Mains and console cables plug in low at the back of a mobile machine, behind a window in its plastic cover. Design the panel that carries both sockets.

Datum: the panel's outer face is x = 0, with x pointing out of the machine, y across and z up from the chassis's top face. The chassis ends at x = −6 and has M6 threads at x = −22, y = ±62. The cover's inside is at x = +2. Its window spans y = ±65 and z = 27 to 79, and no finger should get past the panel's edges.

The mains inlet is centred at y = +22, z = 53. It needs a 47.5 × 27.5 mm opening and M3 fixings 60 mm apart. The console socket has an M20 thread and sits at y = −38, z = 53.

Plugs are pushed in by hand; allow 100 N. 40 a year.

One fold is enough: a foot on the chassis and an upright wall, laser cut from 2 mm DC01 and zinc plated. The foot runs inward 36 mm and has two 6.6 mm holes over the chassis threads.

The wall is 150 mm wide and 88 mm high. It overlaps the window by 10 mm at each side and 9 mm at the top, with only 2 mm between it and the cover.

A 100 N push at 53 mm height bends wall and foot with about 5.3 N m. Across the foot's two screw holes 137 × 2 mm remain, which makes 58 MPa, so it needs no ribs or side flanges.

The inlet's opening has 1 mm corners. Beside it two 4.2 mm holes take pressed-in M3 nuts, because nobody can hold a loose nut behind the panel once it is in place. The console's hole is 20.3 mm and its own ring nut clamps it.

CAD program (build123d, mm):

```python
"""Connector panel."""

import math
from build123d import *

PANEL_Z = 165
CASTOR_H = 100
CHASSIS_T = 12
CHASSIS_Z = CASTOR_H + CHASSIS_T
BRACKET_T, BRACKET_R = 2, 2
PANEL = [(-36, 0), (0, 0), (0, 88)]
PANEL_W = 150
PANEL_BOLTS, INLET_X, CONSOLE_X = [(-22, -62), (-22, 62)], -22, 38
INLET_CUT, INLET_PITCH, CONSOLE_D = (47.5, 27.5), 60, 20  # IEC 60320 C14 inlet module
CLEAR = {3: 3.4, 4: 4.5, 5: 5.5, 6: 6.6, 8: 9, 10: 11}
CLINCH = {3: (4.2, 6.3), 4: (5.4, 7.9), 5: (6.4, 8.7)}  # shank, body
DOWN = (Align.CENTER, Align.CENTER, Align.MAX)


def outline(corners, inset=0.0):
    """The face inside corners (x, y, radius), which run counter-clockwise, drawn in by inset."""
    points, edges, arcs = [Vector(c[0], c[1]) for c in corners], [], []
    for k, (p, c) in enumerate(zip(points, corners)):
        a, b = (p - points[k - 1]).normalized(), (points[(k + 1) % len(points)] - p).normalized()
        turn = math.atan2(a.cross(b).Z, a.dot(b))
        left = Vector(-a.Y - b.Y, a.X + b.X).normalized()
        p = p + left * (inset / math.cos(turn / 2))
        r = c[2] - math.copysign(1, turn) * inset if len(c) > 2 and c[2] else 0
        run = r * abs(math.tan(turn / 2))
        arcs.append((p - a * run, p + left * math.copysign(r / math.cos(turn / 2) - r, turn), p + b * run))
    for k, (start, middle, end) in enumerate(arcs):
        if (start - arcs[k - 1][2]).length > 1e-6:
            edges.append(Edge.make_line(arcs[k - 1][2], start))
        if (end - start).length > 1e-6:
            edges.append(Edge.make_three_point_arc(start, middle, end))
    return Face(Wire(edges))


def on(points, z, turn=(0, 0, 0)):
    return [Location((x, y, z), turn) for x, y in points]


def drilled(places, d, depth):
    with Locations(*places):
        Cylinder(d / 2, depth, align=DOWN, mode=Mode.SUBTRACT)


def folded(path, width, t=BRACKET_T, r=BRACKET_R):
    """A strip bent along a path in the XZ plane; the metal lies to the left of the path."""
    ways = [(Vector(*b) - Vector(*a)).normalized() for a, b in zip(path, path[1:])]
    near, far = [], []
    for point, a, b in zip(path, [ways[0], *ways], [*ways, ways[-1]]):
        turn = a.cross(b).Z
        left = Vector(-a.Y - b.Y, a.X + b.X) * (t / (1 + a.dot(b)))
        near.append((*point, r + t * (turn > 0) if turn else 0))
        far.append((point[0] + left.X, point[1] + left.Y, r + t * (turn < 0) if turn else 0))
    extrude(Plane.XZ * outline(near + far[::-1]), width / 2, both=True)


with BuildPart() as panel:
    folded(PANEL, PANEL_W)
    drilled(on(PANEL_BOLTS, BRACKET_T), CLEAR[6], BRACKET_T)
    with BuildSketch(Plane.YZ):
        with Locations((-INLET_X, PANEL_Z - CHASSIS_Z)):
            RectangleRounded(*INLET_CUT, 1)
            with GridLocations(INLET_PITCH, 0, 2, 1):
                Circle(CLINCH[3][0] / 2)
        with Locations((-CONSOLE_X, PANEL_Z - CHASSIS_Z)):
            Circle(CONSOLE_D / 2 + 0.15)
    extrude(amount=-BRACKET_T, mode=Mode.SUBTRACT)

result = panel.part
```
